We need a cross rib for the equipment rack of a model submersible. It steadies the aft end of a ballast drive and keeps that drive from turning about its spindle. Places are (starboard, up) from the hull axis.

- Motor can: 35.8 across at (0, -16).
- Moving spindle end: 12 across at (0, 15); it must never touch.
- Rack rods: M4 at (±42, 26) and (±44, -20), with spacers up to 8 mm across bearing on both faces.
- Lead bundles up to 10 mm at (±35, -30.5) and (0, -43).
- Hose: 9 across at (46, 3), laid in from the side.
- Two connectors, each 12 wide and 5.4 high, lie side by side near the top with a lamp lead beside them.

The hull slides over the rack through a 110 bore. Peak drive torque is 0.56 N m about the spindle. Dry air; five a year.

The torque acts on the motor 31 mm from the spindle, so the rib sees 0.56 / 0.031 = 18 N sideways. The can's full diameter reaches 2.5 mm into the rib, and over a 36 x 2.5 mm contact that is 0.2 MPa. A 4 mm PVC plate is ample, and milling cuts the whole outline and every opening in one setting.

The disc is 108 across, 1 mm clear of the 110 bore all round. The motor hole is 36.2, so the can slides in with 0.2 to spare on each side. The spindle hole is 15, with 1.5 mm of air around the moving end; 5.4 mm of plate remains between the two.

Three 11 mm holes take the lead bundles. A notch open to the rim on each side lets hose and leads be laid in after the rack is built. A 56 x 14 slot at the top holds both connectors and passes the lamp lead.

The part in FreeCAD (millimetres):

```python
"""Motor rib. It steadies the tank's motor, and keeps the gear end from turning."""

import FreeCAD as App
import Part
from FreeCAD import Vector

RACK_D = 108
RIB_T = 4
RODS = ((-42, 26), (42, 26), (-44, -20), (44, -20))
LOOMS, KEEL_LOOM, LOOM_D = ((-35, -30.5), (35, -30.5)), (0, -43), 11
RIB_NOTCH = (41.5, -14.5, 20.5)  # from this far out, between these heights
TOP_WAY = (56, 14)
TOP_WAY_Z = 36
TANK_Z = 15
MOTOR_DROP = 31
TANK_MOTOR = dict(d=35.8, body=50, shaft=3.175, stud=13, boss=13, boss_h=4.5, holes=25)  # size 540
STRIKER_D = 12
SIDES = (-1, 1)


def disc(x, y, r):
    """A round plug as thick as the rib."""
    return Part.makeCylinder(r, RIB_T, Vector(x, y, 0))


def slot(x, y, length, width):
    """A plug with round ends, as thick as the rib, lying along x."""
    r = width / 2
    c = length / 2 - r
    a, b = Vector(x - c, y - r, 0), Vector(x + c, y - r, 0)
    d, e = Vector(x + c, y + r, 0), Vector(x - c, y + r, 0)
    wire = Part.Wire([
        Part.LineSegment(a, b).toShape(),
        Part.Arc(b, Vector(x + c + r, y, 0), d).toShape(),
        Part.LineSegment(d, e).toShape(),
        Part.Arc(e, Vector(x - c - r, y, 0), a).toShape(),
    ])
    return Part.Face(wire).extrude(Vector(0, 0, RIB_T))


def rib_blank(notched=True):
    """What all ribs share: the rim and the holes for rods; if notched, also the holes for looms, and a notch each side for the hose and the leads."""
    inner, low, high = RIB_NOTCH
    cuts = [disc(x, y, 2.1) for x, y in RODS]
    if notched:
        cuts += [disc(x, y, LOOM_D / 2) for x, y in LOOMS]
        for s in SIDES:
            notch = Part.makeBox(30, high - low, RIB_T, Vector(s * (inner + 15) - 15, low, 0))
            corners = [e for e in notch.Edges if e.BoundBox.ZLength > RIB_T / 2]
            cuts.append(notch.makeFillet(3, corners))
    return disc(0, 0, RACK_D / 2).cut(cuts)


rib = rib_blank().cut([
    disc(0, TANK_Z - MOTOR_DROP, TANK_MOTOR["d"] / 2 + 0.2),
    disc(0, TANK_Z, STRIKER_D / 2 + 1.5),
    disc(*KEEL_LOOM, LOOM_D / 2),
    slot(0, TOP_WAY_Z, *TOP_WAY),
])

result = rib.removeSplitter()
Part.show(result)
```
